We want one pin for both link joints of a hand toggle. In each joint two 4 mm links stand either side of an 8 mm steel eye, all with 6 mm bores. Datum: the joint's mid-plane. The links' outer faces are 8.25 mm to each side of it. The joint carries 1,000 N, swings at every stroke, and must come apart for service.

At one of the two joints the pin also trips a microswitch. The switch's upright roller, 4.8 mm across, is centred 12 mm from the mid-plane. When the toggle is locked, the pin's axis has come forward to 1.2 mm behind the roller's rest position, measured to its rear face. The pin must by then have pushed the roller at least 3 mm forward. Dry, greased, indoors. Each press has four, so 4,000 a year.

The switch decides the head. To push the roller 3 mm, the pin's surface must reach 4.2 mm from its axis, more than a 6 mm shank offers. A head 10 mm in diameter reaches 5 mm and pushes 3.8 mm. It is 6 mm long and covers the roller's width, from 8.5 to 14.5 mm off the mid-plane.

The pin is turned in one piece from free-cutting steel and zinc plated. The shank is 5.95 mm, free to turn in the 6 mm bores. In double shear it sees 1,000/(2 × 27.8) = 18 MPa.

A groove 17 mm below the head takes a standard 5 mm retaining clip, which leaves 0.5 mm of end play over the 16.5 mm stack and comes off with a screwdriver. The shank runs 2.2 mm past the groove to support the clip, and its end is chamfered for entry. Using the same head at both joints keeps it to one part number.

The part in FreeCAD (millimetres):

```python
"""Link pin, along z: the head's underside is at z = 0, and the joint's mid-plane at z = -8.5."""

import FreeCAD as App
import Part
from FreeCAD import Vector

HEAD_T = 8
LINK_T = 4
SIDE_PLAY = 0.5
PIN_D, PIN_PLAY, PIN_HEAD, PIN_HEAD_H, GROOVE_D, CLIP_T = 6, 0.05, 10, 6, 5, 0.7  # groove for DIN 6799 5
LINK_GRIP = HEAD_T + 2 * LINK_T + 2 * SIDE_PLAY
grip = LINK_GRIP

down = Vector(0, 0, -1)
shank = Part.makeCylinder((PIN_D - PIN_PLAY) / 2, grip + 3, Vector(0, 0, 0), down)
groove = Part.makeCylinder(PIN_D, CLIP_T + 0.1, Vector(0, 0, -grip), down).cut(
    Part.makeCylinder(GROOVE_D / 2, CLIP_T + 0.1, Vector(0, 0, -grip), down)
)

pin = Part.makeCylinder(PIN_HEAD / 2, PIN_HEAD_H).fuse(shank).removeSplitter()
end_edges = [
    e
    for e in pin.Edges
    if e.CenterOfMass.z > PIN_HEAD_H - 0.01 or e.CenterOfMass.z < -(grip + 3) + 0.01
]
pin = pin.makeChamfer(0.4, end_edges).cut(groove)

result = pin
Part.show(result)
```
